Design the front sheet of a busbar trunking casing, 2996 mm long, that closes a steel trough and is part of the earth path. The trough's lips stand 90.4 mm apart inside and fold down over the sheet's edges, from 7.8 to 3.8 mm above its face. Six outlet bodies, 53.8 mm along the run and 56.1 mm across, sit on the centreline at 146 mm from one end and every 500 mm after; a 3 mm earth rivet goes 45 mm before and 36 mm above each. Pillars with 6.8 mm necks stand 78 mm from both ends, 34.1 mm off centre. At either end a joint block, 56.1 mm wide, enters 50 mm deep from the front or along the run. It has a rib 13 mm long, centred 36.5 mm from the end and 30.75 to 32.25 mm below centre, that must refuse a length turned end for end. Behind the sheet at each end lies an insulator with four ribs, 12 mm long and 2.2 mm wide, which stand up through the sheet to 0.7 mm above its face. They lie 50.5 to 62.5 mm from the end, centred 7.25 and 21.75 mm to either side of the centreline. Yearly need: 30,000.

The sheet is 0.8 mm galvanised DX51D. All openings are punched in the flat coil, then both edges are rolled up 90 degrees, so every hole keeps clear of the bends. The edges end 7.8 mm above the face, where the trough's lips fold over them.

The windows are 54 x 56.6 mm, 0.1 mm clear of the outlet body at each end and 0.25 mm at each side. Earth rivets get 3.1 mm holes, which their shanks fill.

Each end has an open notch, so that the joint block can enter along the run as well as from the front. It is 73 mm wide at the mouth and changes in steps to 43 mm at 69 mm depth; over the block's 50 mm it is never under 67 mm, apart from the key. That key is a tab 13 mm long on the upper side, reaching in to 28.5 mm from centre. Turned end for end, the tab lies below centre and meets the block's rib. Beyond 50 mm the notch clears the insulator's ribs, by 0.5 mm at the tips of the outer two.

The part in build123d (millimetres):

```python
"""Front shell."""

from build123d import *

LENGTH = 3000
HEIGHT = 92
BUTT = 2  # from a cut end to the joint's middle
CASING_L = LENGTH - 2 * BUTT
LIP = 9
SHEET = 0.8
NOTCH = [(20, 73), (50, 67), (57, 56), (63, 59), (69, 43)]  # steps of the end notch: depth, width
KEY_X, KEY_LENGTH, KEY_Y = 36.5, 13, 28.5
PILLAR_X = 78
SCREW_Y = 34.1
NECK_D = 6.8
WINDOW = (54, 56.6, 2)
RIVET_HOLE = 3.1
STUD_AT = (-45, 36)  # set in from the lip to clear the rear shell
FIRST_OUTLET, OUTLET_PITCH, OUTLETS = 146, 500, 6
SCREW_X = PILLAR_X + BUTT
OUTLET_XS = [FIRST_OUTLET + i * OUTLET_PITCH for i in range(OUTLETS)]
STUDS = [(x + STUD_AT[0], STUD_AT[1]) for x in OUTLET_XS]
JOINT_HOLES = [(x, y) for x in (SCREW_X, -SCREW_X) for y in (SCREW_Y, -SCREW_Y)]
CASING_HOLES = [((x - BUTT) % LENGTH, y) for x, y in JOINT_HOLES]
FRONT_SHELL = (SHEET, -SHEET, [(HEIGHT / 2 - 3 * SHEET, 90, SHEET)], LIP - 2.5 * SHEET)


def bent_section(t, z, folds, leg):
    """Section of a strip that is folded alike on both sides of y = 0."""
    with BuildSketch(Plane.YZ) as section:
        with BuildLine():
            tips = []
            for rise in (0, t):
                at, way = Vector(0, z + rise), Vector(1, 0)
                for flat, angle, radius in folds:
                    Line(at, at + way * flat)
                    arc = JernArc(at + way * flat, way, radius + (t - rise if angle > 0 else rise), angle)
                    at, way = arc @ 1, arc % 1
                tips.append(Line(at, at + way * leg) @ 1)
            Line(*tips)
            mirror(about=Plane.YZ)
        make_face()
    return section.sketch


def end_notch():
    """Opening for the joint block, with the key tab that sets the phase order."""
    with BuildSketch() as notch:
        start = 0
        for depth, width in NOTCH:
            with Locations(((start + depth) / 2, 0)):
                Rectangle(depth - start, width)
            start = depth
        with Locations((KEY_X, KEY_Y)):
            Rectangle(KEY_LENGTH, LIP, align=(Align.CENTER, Align.MIN), mode=Mode.SUBTRACT)
    return notch.sketch


with BuildPart() as shell:
    extrude(bent_section(*FRONT_SHELL), CASING_L, dir=(1, 0, 0))
    with BuildSketch():
        add(end_notch())
        mirror(about=Plane.YZ.offset(CASING_L / 2))
        with Locations(*[(x, 0) for x in OUTLET_XS]):
            RectangleRounded(*WINDOW)
        with Locations(*CASING_HOLES):
            Circle(NECK_D / 2)
        with Locations(*STUDS):
            Circle(RIVET_HOLE / 2)
    extrude(amount=SHEET, both=True, mode=Mode.SUBTRACT)

result = shell.part
```
